- One sheet of an outer-rotor motor's stator; the stack is 10.5 mm high.
- All positions from the motor's axis, 0° at the hub's flat.
- Hub: 47.34 mm, with a flat 23.37 mm from the axis; the stack is glued onto it and must not turn on it.
- Rotor: 28 poles, magnets' inner faces on 63.0 mm, up to 3,180 rpm. Wanted air gap 0.3 mm.
- Winding: 24 coils, each 15 turns of wire 0.64 mm over enamel in two layers, laid by a flyer from outside.
- Two moulded end insulators with 1 mm pegs at radius 25.1, at 0/120/240°. Moulding shrinkage shifts the pegs in and out.
- The sheets must hold together as one stack before winding, and nothing may stand proud in the bore.
- Torque 2.2 N m at peak.
- The shop's thinnest sheet is 0.35 mm.
- 300,000 sheets a year.

Twenty-eight poles at 3,180 rpm give 742 Hz, where eddy loss grows with the square of sheet thickness. So the sheet is the thinnest allowed: 0.35 mm M270-35A, 30 to a stack. At 300,000 a year a progressive die is the only sensible tool.

The air gap sets 62.4 mm outside. There are 24 teeth, 3.2 mm wide, and 1.5 mm of iron between slot root and bore, because a tooth's flux splits two ways there. The tooth tips widen to 6 mm to gather flux and hold the coil, and leave about 2 mm between them for the wire.

The bore is 47.4 mm with a flat that keys the stack against torque. It leaves 0.03 mm a side for the adhesive. With that gap empty the stack could turn half a degree each way before the flat stops it; the adhesive takes up this play, and 2.2 N m loads it with only 0.06 MPa. Laser weld seams join the sheets, in three half-round grooves that keep them below the bore's surface.

The insulators' pegs enter three slots, 1.05 mm wide and 1.3 mm long radially. They centre the insulator whatever it has shrunk.

The model, in CadQuery:

```python
"""Stator lamination."""

import math
import cadquery as cq

EDGE = 0.2  # broken edge
SLOTS = 24
STATOR_D, STATOR_BORE, STATOR_FLAT = 62.4, 47.4, 23.4
SLOT_ROOT_R, TOOTH_W, TIP_X, TIP_W = 25.2, 3.2, 30.5, 6
SHEET_T = 0.35
WELDS, WELD_GROOVE_D = 3, 1  # laser seams along the bore
PEGS = 3
PEG_R = 25.1
PEG_SLOT_W, PEG_SLOT_L = 1.05, 1.3  # radial, so that an insulator stays round however it shrinks


def polar(radius, angle):
    return radius * math.cos(math.radians(angle)), radius * math.sin(math.radians(angle))


def circle_of(radius, count, start=0):
    return [polar(radius, start + 360 * k / count) for k in range(count)]


WELD_AT = circle_of(STATOR_BORE / 2, WELDS, 180 / WELDS)


def spokes(inner, outer, width, count):
    return (
        cq.Workplane("XY")
        .polarArray((inner + outer) / 2, 0, 360, count)
        .rect(outer - inner, width)
        .extrude(SHEET_T)
    )


def flatted(diameter, flat):
    """A disc with a flat on its +x side."""
    beyond = cq.Workplane("XY").box(diameter, diameter, SHEET_T, centered=(False, True, False))
    return cq.Workplane("XY").circle(diameter / 2).extrude(SHEET_T).cut(beyond.translate((flat, 0, 0)))


sheet = (
    cq.Workplane("XY")
    .circle(SLOT_ROOT_R)
    .extrude(SHEET_T)
    .union(spokes(STATOR_BORE / 2, STATOR_D / 2, TOOTH_W, SLOTS))
    .union(spokes(TIP_X, STATOR_D / 2 + 1, TIP_W, SLOTS))
    .intersect(cq.Workplane("XY").circle(STATOR_D / 2).extrude(SHEET_T))
)
sheet = (
    sheet.edges("|Z")
    .filter(lambda e: math.hypot(e.Center().x, e.Center().y) < STATOR_D / 2 - 0.1)
    .fillet(EDGE)
)

weld_grooves = cq.Workplane("XY").pushPoints(WELD_AT).circle(WELD_GROOVE_D / 2).extrude(SHEET_T)
peg_slots = (
    cq.Workplane("XY")
    .polarArray(PEG_R, 0, 360, PEGS)
    .slot2D(PEG_SLOT_L, PEG_SLOT_W)
    .extrude(SHEET_T)
)

result = sheet.cut(flatted(STATOR_BORE, STATOR_FLAT)).cut(weld_grooves).cut(peg_slots)
```
